Dust and rain must stay out of a rover's chassis box where its flat lid meets the rim. The lid is taken off often, and the seal should stay on it.

From the box's middle, the rim's flat land runs from 365 to 415 mm at the two ends and from 108 to 124.5 mm along the two long sides. The lid reaches 392 and 129 mm. Twelve M5 screws pass through the joint at (±379, ±75) and at x = −105, 15, 135 and 255 on y = ±116. Round each stands a metal spacer, 8 mm across and 4 mm high, which sets the gap between lid and rim. Two a year.

The spacers fix the closed gap at 4 mm, so the seal only has to be soft, thicker than that and closed-cell: open-cell foam squeezed this little would let rain soak through. I take 6 mm self-adhesive foam, soft closed-cell EPDM: it is squeezed by a third at each screw, however hard the screws are pulled.

The narrow land on the long sides sets the width. A 16 mm band centred on the screw line runs from 108 to 124 mm, just on the flat. Holes of 8 mm fit round the spacers and leave 4 mm of foam on either side, so the seal passes both inside and outside each screw.

It is one closed frame, 774 × 248 mm outside, without joints that could leak. It is cut from sheet; that wastes the middle, but two a year don't pay for a die.

The part in CadQuery (millimetres):

```python
"""Lid gasket."""

import cadquery as cq

FOAM_T = 6
GASKET_X, GASKET_Y, GASKET_W, LID_SPACER_D = 379, 116, 16, 8  # its middle line, on which the screws stand
LIP_SCREWS, FLANGE_SCREW_X = [(sx * GASKET_X, sy * 75) for sx in (-1, 1) for sy in (-1, 1)], (-105, 15, 135, 255)
LID_SCREWS = LIP_SCREWS + [(x, sy * GASKET_Y) for sy in (-1, 1) for x in FLANGE_SCREW_X]


def plate(length, width, r, t):
    """A flat piece on z = 0 with rounded corners."""
    return cq.Workplane("XY").rect(length, width).extrude(t).edges("|Z").fillet(r)


gasket = (
    plate(2 * GASKET_X + GASKET_W, 2 * GASKET_Y + GASKET_W, 6, FOAM_T)
    .cut(plate(2 * GASKET_X - GASKET_W, 2 * GASKET_Y - GASKET_W, 3, FOAM_T))
    .faces(">Z")
    .workplane(origin=(0, 0, FOAM_T))
    .pushPoints(LID_SCREWS)
    .hole(LID_SPACER_D)
)

result = gasket
```
